We need the long edge member of a welded deck that carries a robot arm. Measure x from its middle and heights from the deck's top.

- End members, 50 mm square, butt against its inner side at x = ±600; their outer faces are the deck's ends.
- Cross members, 100 wide and 50 high, butt at x = ±160. At worst one of them brings 1,200 N down and the other 100. The deck stands on feet at x = ±600.
- Deck plates, 10 thick, lie flush with its top along the inner side.
- Jack brackets sit on top. Their M10 bolts pass right through on the centreline at x = ±490 and ±600, and pull up to 2 kN each. Spacer sleeves for them, 18 across, can be cut to suit.
- A wheel below rises to 90 under the deck's top.

It works indoors, and hands touch it. Make 80 a year.

Bending sets the section. With 1,200 N at one cross member and 100 at the other, the nearer foot bears 797 N, 440 mm away, so the moment is 350 N m. A 50 x 50 x 3 square tube in S235 has a modulus of about 7,900 mm³, so it sees 44 MPa, of 235 at yield. It also matches the 50 mm members that butt against it, and stays well above the wheel.

It is sawn to 1,250 mm, flush with the end members' outer faces, and drilled in a jig. Bolts through a hollow tube would pull its walls together. So the top wall has 18.5 mm holes through which the sleeves drop, and the lower wall has only 11 mm holes, on which they stand.

The top wall also has a slot, 44 x 22, at x = -380. The ends stay open, so their edges are chamfered 0.4 mm, as is the slot's rim.

CAD program (CadQuery, mm):

```python
"""Side rail. Its origin is the tube's middle, 25 under the deck's top; z points up."""

import cadquery as cq

EDGE = 0.4  # break of the cut edges that a hand meets
CLEAR = {10: 11}
DECK = dict(length=1250)
TUBE = dict(side=50, wall=3, r=5)
CRUSH_SLEEVES = {10: dict(d=18, wall=3)}  # by bolt: they carry its pull through a tube
RAIL_SLOT = dict(x=-380, length=44, width=22)
BRACKET = dict(x=545, bolt=55)


def square_bar(side, r, length):
    return cq.Workplane("YZ").rect(side, side).extrude(length / 2, both=True).edges("|X").fillet(r)


def frame_tube(length):
    side, wall, r = TUBE["side"], TUBE["wall"], TUBE["r"]
    return square_bar(side, r, length).cut(square_bar(side - 2 * wall, r - wall, length))


rail = frame_tube(DECK["length"])
rail = rail.faces("|X").edges().chamfer(EDGE)  # its ends stay open

# Holes for a bolt through a rail: its sleeve drops through the top wall and stands on the lower one.
spots = [(end * BRACKET["x"] + side * BRACKET["bolt"], 0) for end in (-1, 1) for side in (-1, 1)]
rail = (
    rail.faces(">Z")
    .workplane(origin=(0, 0, 0))
    .pushPoints(spots)
    .cboreHole(CLEAR[10], CRUSH_SLEEVES[10]["d"] + 0.5, TUBE["wall"])
)

rail = (
    rail.faces(">Z")
    .workplane(origin=(0, 0, 0))
    .center(RAIL_SLOT["x"], 0)
    .slot2D(RAIL_SLOT["length"], RAIL_SLOT["width"])
    .cutBlind(-TUBE["wall"])
)

# top edges of the slot, which a finger enters
x, top = RAIL_SLOT["x"], TUBE["side"] / 2
dx, dy = RAIL_SLOT["length"] / 2 + 1, RAIL_SLOT["width"] / 2 + 1
slot_rim = cq.selectors.BoxSelector((x - dx, -dy, top - 0.1), (x + dx, dy, top + 0.1), boundingbox=True)
rail = rail.edges(slot_rim).chamfer(EDGE)

result = rail
```
